One end of a seed meter's housing must be closed, and the roller's shaft carried there. The housing's end face is the datum. It has a 30.8 mm bore, through which the roller is fitted, and pilots for 2.9 mm tapping screws 20 mm above and below the axis. The seed chamber's end wall has to lie 7 mm inside, and a sealed bearing, 13 mm across and 5 mm wide, ends flush with it. The gear at the far end of the shaft loads this bearing with about 25 N at most. Dust and ash are all round; five are needed a year.

Closing the bore and centring the shaft are best done by one piece, so the bearing's place doesn't depend on the screws. A spigot 30.7 mm across enters the 30.8 mm bore and is 7 mm long, so its end forms the chamber's wall.

The bearing sits in that end, in a seat 13.05 mm across and 5 mm deep, and is bonded in. Behind it the hole narrows to 11 mm, which leaves a shoulder 1 mm wide for the bearing's outer ring.

With only 25 N to carry, PA12 is strong enough, and sintering needs no mould. Spigot and seat are then milled in line, since they set how the roller runs in its narrow gap. The flange is 3 mm thick and 35 mm across, with two lugs for the screws. A 0.5 mm chamfer leads the spigot in.

The part in CadQuery (millimetres):

```python
"""Meter cover. z = 0 bears on the housing; the spigot enters its bore."""

import cadquery as cq

METER_END = 25
METER_ROOM = 36
METER_SPIGOT = 30.7
COVER_D = 35
COVER_T = 3
COVER_SCREWS = 40
BEARING_SEAT, BEARING_W = 13.05, 5  # a 686 bearing, bonded in

spigot = METER_END - METER_ROOM / 2

plate = (
    cq.Workplane("XY")
    .circle(COVER_D / 2)
    .extrude(-COVER_T)
    .union(cq.Workplane("XY").slot2D(COVER_SCREWS + 8, 8, 90).extrude(-COVER_T))
)

cover = (
    plate.union(cq.Workplane("XY").circle(METER_SPIGOT / 2).extrude(spigot))
    .faces(">Z")
    .edges()
    .chamfer(0.5)
    .faces(">Z")
    .workplane(origin=(0, 0, spigot))
    .cboreHole(11, BEARING_SEAT, BEARING_W)
    .faces("<Z")
    .workplane(origin=(0, 0, -COVER_T))
    .pushPoints([(0, -COVER_SCREWS / 2), (0, COVER_SCREWS / 2)])
    .hole(2 * 1.6)
)

result = cover
```
